The rotor of a ten-pole servo motor has a stacked steel core, 40.5 mm long, that carries the magnets and drives the shaft. Design its sheet.

From the axis: the shaft's seat is 17.04 mm in diameter. Its keyway is 3 mm wide, with the floor 7.1 mm from the axis. Ten magnets, 7.9 mm wide and 3.15 mm thick in the middle, have flat backs and must reach a radius of 16.45 mm. They are bonded on, and a band round them takes the centrifugal pull; the sheet must place them evenly.

Peak torque is 3.8 N m in both directions. The field in the core is nearly steady. The pack has to be handled and pressed onto the shaft as one piece, without heavy force, since balance rings beside it take the tight fit. Eighty sheets go into each of 40,000 motors a year; an end sheet of the same outline, pierced where these have pegs, closes each pack.

A nearly steady field causes little eddy loss, so 0.5 mm sheet of M400-50A does, with fewer strokes than a thinner grade. It is stamped and stacked in a progressive die, and five half-sheared pegs of 1.5 mm on an 11 mm radius lock each sheet to the next.

Ten flats lie 13.3 mm from the axis: 16.45 less the magnet's 3.15. Each is 8 mm wide, which gives the magnet 0.1 mm of play. Ribs 0.7 mm high between the flats keep the spacing while the glue cures.

The bore is 17.02 mm, 0.02 mm tight. On a solid shaft, with 26.6 mm across the core's flats, that gives a pressure of 73 MPa; over 40.5 mm, at a friction of 0.1, it holds 16 kN, or 134 N m. Even a tenth of that, should the stamped edges bear badly, carries the peak torque both ways without play.

Pressed on cold, the pack would need those 16 kN, which misses the need for no heavy force. So it is heated to 200 °C and slid onto the cold shaft before the magnets go on: the bore grows by 0.037 mm and passes over the seat with 0.017 mm to spare. A light push holds the pack against the front balance ring until it has cooled and grips.

A tab, 2.9 mm wide, in the keyway is the safeguard if the grip should slip. At the shaft's surface 3.8 N m is 447 N; spread over 40.5 mm of pack and 1.1 mm of depth, it presses with 10 MPa. The tab ends 0.2 mm above the keyway's floor, so the bore alone does the centring.

The model, in FreeCAD:

```python
"""Rotor lamination."""

import math
import FreeCAD as App
import Part
from FreeCAD import Vector

LOCK_GRIP = 0.02  # an interlock's peg is so much larger than its pit
CORE_SEAT_D = 17
RING_GRIP = 0.04
CORE_GRIP = 0.02  # the pack is heated to 200 °C to slide on
KEY_W, KEY_DEPTH, KEY_PLAY = 3, 1.4, 0.1
POLES = 10
ROTOR_SHEET = 0.5
ROTOR_FLAT = 13.3
ROTOR_LOCK, ROTOR_LOCK_R = (1.5, 0.25), 11  # half-sheared interlocks
MAGNET_W = 7.9
POLE_RIB_H = 0.7


def turn(x, y, angle):
    a = math.radians(angle)
    return x * math.cos(a) - y * math.sin(a), x * math.sin(a) + y * math.cos(a)


def clock(radius, angle):
    """A point at that angle from the top."""
    return turn(0, radius, angle)


ROTOR_SEAT_D = CORE_SEAT_D + RING_GRIP
CORE_BORE = ROTOR_SEAT_D - CORE_GRIP
POLE_ANGLES = [360 / POLES * k for k in range(POLES)]
POLE_SEAT = MAGNET_W + 0.1
POLE_CORNERS = [(POLE_SEAT / 2, ROTOR_FLAT + POLE_RIB_H), (POLE_SEAT / 2, ROTOR_FLAT), (-POLE_SEAT / 2, ROTOR_FLAT), (-POLE_SEAT / 2, ROTOR_FLAT + POLE_RIB_H)]
ROTOR_OUTLINE = [turn(x, y, a) for a in POLE_ANGLES for x, y in POLE_CORNERS]
TAB_W, TAB_Y = KEY_W - KEY_PLAY, CORE_SEAT_D / 2 - KEY_DEPTH + 2 * KEY_PLAY
ROTOR_LOCKS = [clock(ROTOR_LOCK_R, a) for a in POLE_ANGLES[1::2]]


def rotor_outline(thickness):
    """Ten flats for the magnets, with ribs between them, and a tab for the shaft's keyway."""
    points = [Vector(x, y, 0) for x, y in ROTOR_OUTLINE]
    outline = Part.Face(Part.makePolygon(points + points[:1])).extrude(Vector(0, 0, thickness))
    tab = Part.makeBox(TAB_W, KEY_W, thickness + 2, Vector(-TAB_W / 2, TAB_Y, -1))
    bore = Part.makeCylinder(CORE_BORE / 2, thickness + 2, Vector(0, 0, -1))
    return outline.cut(bore.cut(tab))


thickness = ROTOR_SHEET
locks = ROTOR_LOCKS
d, height = ROTOR_LOCK

sheet = rotor_outline(thickness)
pits = [Part.makeCylinder((d - LOCK_GRIP) / 2, height, Vector(x, y, 0)) for x, y in locks]
pegs = [Part.makeCylinder(d / 2, height, Vector(x, y, thickness)) for x, y in locks]
sheet = sheet.cut(pits).multiFuse(pegs).removeSplitter()

result = sheet
Part.show(result)
```
